- Lets a hand lever turn a breaker's cam shaft clockwise through 188° in ten strokes, to charge its closing spring. It also carries one end of a stop roller's pin.
- Datum: shaft axis; angles anticlockwise from the right, seen from the front, at rest with the spring charged.
- Shaft: hexagon 21.95 mm across flats and 25 mm across its turned corners, one corner at 0°; up to 49 N m. When the breaker closes, the spring throws it clockwise through 172°.
- Drive pawl: 7.6 mm thick. Its nose, rounded by 0.5 mm and 50 mm from the axis, moves from 14.8° to -12.8° each stroke and pushes with 1,000 N. Once the spring is charged it must push on nothing.
- Holding pawl: bears at 199.8°. Each pawl must drop in before it takes the load.
- Roller pin: 7.98 mm, at 38 mm and 14.1°; blows estimated at 1.2 kN.
- Axial room: 8.6 mm.
- Sheltered outdoor air. 800 a year.

Ten strokes for 188° means at least 18.8° each. The pawl moves 27.6°, so teeth 10° apart give two per stroke, or 20°. Teeth 15° apart would give only one, and 13 strokes.

The two pawls bear 185° apart. With an even 36 divisions they are half a tooth out of step, so one has dropped in before the other hands over its load.

Three teeth are left out, which leaves 40° without a face to push on, from 24.7° to -15.3°. Once the spring is charged, the drive pawl's 27.6° fall inside that gap, and further pumping does nothing.

The teeth have radial faces 4 mm high, from 50 to 54 mm radius, with 0.5 mm rounds. The drive pawl's face lies flat on a tooth's only as a stroke starts; by its end they stand 26° apart, and the nose's 0.5 mm round bears alone. With 1,000 N / 7.6 mm = 132 N/mm, Hertz's formula for a line on a flat gives up to √(132 x 113,000 / (π x 0.5)) = 3,100 MPa. Soft steel would dent; a case of 60 HRC bears about 4,000 MPa. Sliding noses would wear soft steel, so the wheel is case-hardened. The hexagon's corners are rounded by 1 mm against cracks in the quench.

The teeth carry load only at hand speed, which allows laser cutting; when the breaker closes, the pawls just ride over their backs. Both faces are ground to 7.7 mm, and so is the pin's 8 mm seat.

CAD program (build123d, mm):

```python
"""Ratchet. Teeth are left out where the drive pawl works once the spring is charged."""

from math import acos, atan2, cos, degrees, dist, radians, sin
from build123d import *

def polar(radius, angle, centre=(0, 0)):
    return centre[0] + radius * cos(radians(angle)), centre[1] + radius * sin(radians(angle))


def heading(a, b):
    return degrees(atan2(b[1] - a[1], b[0] - a[0]))


def knee(a, from_a, b, from_b, side):
    """The point at these distances from a and b: left of the line a to b for side 1, right for -1."""
    span = dist(a, b)
    return polar(from_a, heading(a, b) + side * degrees(acos((from_a**2 + span**2 - from_b**2) / (2 * from_a * span))), a)


LEVER_AXIS = (38, 312)
CAM_AXIS = (-8, 235)
CAM_HEX = 22
RATCHET_TEETH, RATCHET_ROOT, RATCHET_R, RATCHET_T, RATCHET_GAP, TOOTH_ROUND = 36, 50, 54, 7.7, 3, 0.5
PAWL_L = 85
PAWL_PIVOT = polar(36, 25, LEVER_AXIS)
PAWL_TIP = knee(CAM_AXIS, RATCHET_ROOT, PAWL_PIVOT, PAWL_L, -1)
RATCHET_PHASE = heading(CAM_AXIS, PAWL_TIP)
CLOSE_AXIS = (50, 160)
STOP_ROLLER_ORBIT = 38
STOP_ROLLER_ANGLE = heading(CAM_AXIS, CLOSE_AXIS) + degrees(acos(STOP_ROLLER_ORBIT / dist(CAM_AXIS, CLOSE_AXIS)))
STOP_PIN_END = 8


def outline(points, plane=Plane.XY):
    """A closed sketch through (u, v) or (u, v, corner radius)."""
    flat = list(dict.fromkeys(p[:2] for p in points))
    if sum(a[0] * b[1] - a[1] * b[0] for a, b in zip(flat, flat[1:] + flat[:1])) < 0:
        flat.reverse()
    with BuildSketch() as sketch:
        Polygon(*flat, align=None)
        for radius in sorted({p[2] for p in points if len(p) > 2}):
            fillet([v for v in sketch.vertices() if any(p[2:] == (radius,) and dist(p[:2], (v.X, v.Y)) < 1e-4 for p in points)], radius)
    return plane * sketch.sketch


def pierce(diameter, *places):
    """Cuts round holes in the open sketch, at its origin if no place is given."""
    with Locations(*(places or [(0, 0)])):
        Circle(diameter / 2, mode=Mode.SUBTRACT)


def cam_hexagon():
    """The hole in cam and ratchet; its corners are rounded for the quench."""
    return outline([(*polar(CAM_HEX / 2 / cos(radians(30)), 60 * k), 1) for k in range(6)])


pitch = 360 / RATCHET_TEETH
faces = [RATCHET_PHASE - 0.1 + pitch * k for k in range(1, RATCHET_TEETH + 1)]
teeth = [(*polar(radius, angle), TOOTH_ROUND) for angle in faces[:-RATCHET_GAP] for radius in (RATCHET_R, RATCHET_ROOT)]
with BuildPart() as ratchet:
    with BuildSketch():
        add(outline([*teeth, *[(*polar(RATCHET_ROOT, angle), RATCHET_ROOT / 2) for angle in faces[-RATCHET_GAP:]]]))
        add(cam_hexagon(), mode=Mode.SUBTRACT)
        pierce(STOP_PIN_END, polar(STOP_ROLLER_ORBIT, STOP_ROLLER_ANGLE))
    extrude(amount=RATCHET_T)

result = ratchet.part
```
